Design the moving blade of one-hand anvil shears for dry branches up to 18 mm. Datum: pivot axis, x back, y up, in mm, tool shut.

- Pivot: 7.95 ground shoulder.
- Anvil: straight face on a line falling 28° forward through the pivot, from 15.9 to 57.8 out.
- Lower handle: holds the tang with M4 screws at (22.5, -8.5) and (45, -9).
- Lock: a pawl's nose, radius 10.5 about (17, 10.8), must wedge behind the blade and hold it shut against 1.4 kN.
- Stop: with the pawl lifted, its arc centre is at (17.3, 10.8); it must stop the blade at 32° open.
- A spring's round end, 10.6 across, reaches down to y = -8.7 at x = 36.5.
- Loads: 400 N squeeze at x = 105; 2.5 kN at the edge's heel.
- Sap and rain. Yearly need: 100,000.

Dry wood asks for a hard edge that doesn't chip, so I take O1 tool steel at 58 HRC, 3 mm thick, with a 20 degree bevel on each side. The straight edge runs from 16.5 to 57 mm out, inside the anvil's face at both ends. Behind it the outline steps up 1.3 mm, where the bevel can run out.

The heel carries both lock and stop. A step at x = 6.54 stands 0.04 mm into the pawl's arc, which takes up play, and a shoulder higher up meets the lifted pawl at 32 degrees. The tang dips under the spring between its two screws.

The blade is blanked with stock on the edge, drilled, hardened, then ground flat and bored to 8 mm. A PTFE paint sheds sap; it must bake below the tempering heat. The bore and the lock step are masked: paint would fill the bore's 0.05 mm of play, and the step needs its grip. The pawl's arc is centred 1 mm above its pin, so it wedges at 5.5 degrees and holds only with friction of about 0.1 or more. PTFE can give less, and the lock could then slip open. Honing comes last, so the edge itself is bare.

The part in CadQuery (millimetres):

```python
"""Blade."""

from math import asin, degrees, radians, sin, tan
import cadquery as cq


def turn(angle):
    return cq.Location((0, 0, 0), (0, 0, 1), angle)


OPENING = 32
SLOPE = turn(25)  # along the upper handle's front slope
EDGE = turn(28)  # along the cutting edge, which points at the pivot


def at(frame, x, y):
    """The side-view place of a point that is measured in a slanted frame."""
    return (frame * cq.Location((x, y, 0))).toTuple()[0][:2]


BLADE_T = 3
BORE_D, BORE_CHAMFER, TANG_HOLE_D = 8, 0.3, 4.1
EDGE_TIP, EDGE_HEEL, BEVEL_END, BEVEL_ANGLE = -57, -16.5, -14, 20
BLADE_TANG_TOP = -0.2
TANG_END = 49.2
BLADE_TANG_TAIL = -4.7
BLADE_HEEL_FOOT, BLADE_TANG_FOOT, FOOT_RAMP = -13.5, -15.5, (14, 26)
LOWER_SCREWS = [(22.5, -8.5), (45, -9)]
PAWL_AT = (17, 9.8)
PAWL_TIP_ON_SLOPE = (16.8, 17.8)
CAM_R, CAM_OFFSET, CAM_BITE = 10.5, 1, 0.04  # the bite takes up the play of pin and bolt
STEP_FOOT, STEP_TOP, STEP_FALL, HEEL_RIM = 7.7, 12, 22, (turn(77), 14.1)
STOP_ON_CAM, STOP_BELOW, STOP_ABOVE = 1.5, 1.4, 0.8
SLIDER_TRAVEL = 4.5
ARM = cq.Vector(*PAWL_TIP_ON_SLOPE) - cq.Vector(*at(turn(-25), *PAWL_AT))
PAWL_TURN = degrees(asin((ARM.x + SLIDER_TRAVEL) / ARM.Length) - asin(ARM.x / ARM.Length))
STEP_X = PAWL_AT[0] - CAM_R + CAM_BITE
LIFTED_CAM = cq.Location((*PAWL_AT, 0)) * turn(-PAWL_TURN) * cq.Location((0, CAM_OFFSET, 0))
STOP = turn(OPENING) * LIFTED_CAM * turn(STOP_ON_CAM) * cq.Location((-CAM_R, 0, 0))  # where the open blade meets it
BLADE_OUTLINE = [
    at(EDGE, EDGE_TIP, 0), at(EDGE, EDGE_HEEL, 0), (*at(EDGE, EDGE_HEEL + 1, 1.3), 1), (*at(EDGE, -11, 1.3), 1),
    (-6, BLADE_HEEL_FOOT, 8), (FOOT_RAMP[0], BLADE_HEEL_FOOT, 10), (FOOT_RAMP[1], BLADE_TANG_FOOT, 10), (45.3, BLADE_TANG_FOOT, 3),
    (TANG_END, -11.5, 3), (TANG_END, BLADE_TANG_TAIL, 4), (43.4, BLADE_TANG_TAIL, 1.2), (37.8, -11.5, 6), (31, -6.9, 6), (27.5, BLADE_TANG_TOP, 3),  # tang
    (13, BLADE_TANG_TOP, 2), (STEP_X + 5.5, STEP_FOOT - 5.5 * tan(radians(STEP_FALL)), 3), (STEP_X, STEP_FOOT, 0.6), (STEP_X, STEP_TOP, 0.4),  # lock step
    (*at(*HEEL_RIM, 0), 10), (*at(STOP, 0, -STOP_BELOW), 0.5), (*at(STOP, 0, STOP_ABOVE), 0.4),
    (-11, 12.9, 40), (-29.5, 4, 70), (-49.7, -11.5, 12)]


def outline(corners):
    """A closed outline from a sharp first corner; a corner's third number is its radius."""
    line = cq.Workplane("XY").moveTo(*corners[0][:2])
    for before, corner, after in zip(corners, corners[1:], corners[2:] + corners[:1]):
        if len(corner) == 2:
            line = line.lineTo(*corner)
            continue
        radius = corner[2]
        tip = cq.Vector(*corner[:2])
        back = (cq.Vector(*before[:2]) - tip).normalized()
        ahead = (cq.Vector(*after[:2]) - tip).normalized()
        half = back.getAngle(ahead) / 2
        reach = radius / tan(half)
        start, end = tip + back * reach, tip + ahead * reach
        middle = tip + (back + ahead).normalized() * (radius / sin(half) - radius)
        line = line.lineTo(start.x, start.y).threePointArc((middle.x, middle.y), (end.x, end.y))
    return line.close()


blade = (
    outline(BLADE_OUTLINE)
    .extrude(BLADE_T / 2, both=True)
    .pushPoints(LOWER_SCREWS)
    .circle(TANG_HOLE_D / 2)
    .cutThruAll()
    .faces("<Z")
    .workplane(origin=(0, 0, 0))
    .cskHole(BORE_D, BORE_D + 2 * BORE_CHAMFER, 90)
)

# the bevels meet in a sharp edge
bevel_rise = 6 * tan(radians(BEVEL_ANGLE))
bevels = (
    cq.Workplane("YZ", origin=(BEVEL_END, 0, 0))
    .polyline([(0, 0), (6, bevel_rise), (-0.1, BLADE_T), (-0.1, -BLADE_T), (6, -bevel_rise)])
    .close()
    .extrude(EDGE_TIP)
)
blade = blade.cut(cq.Workplane(obj=bevels.val().moved(EDGE)))

result = blade
```
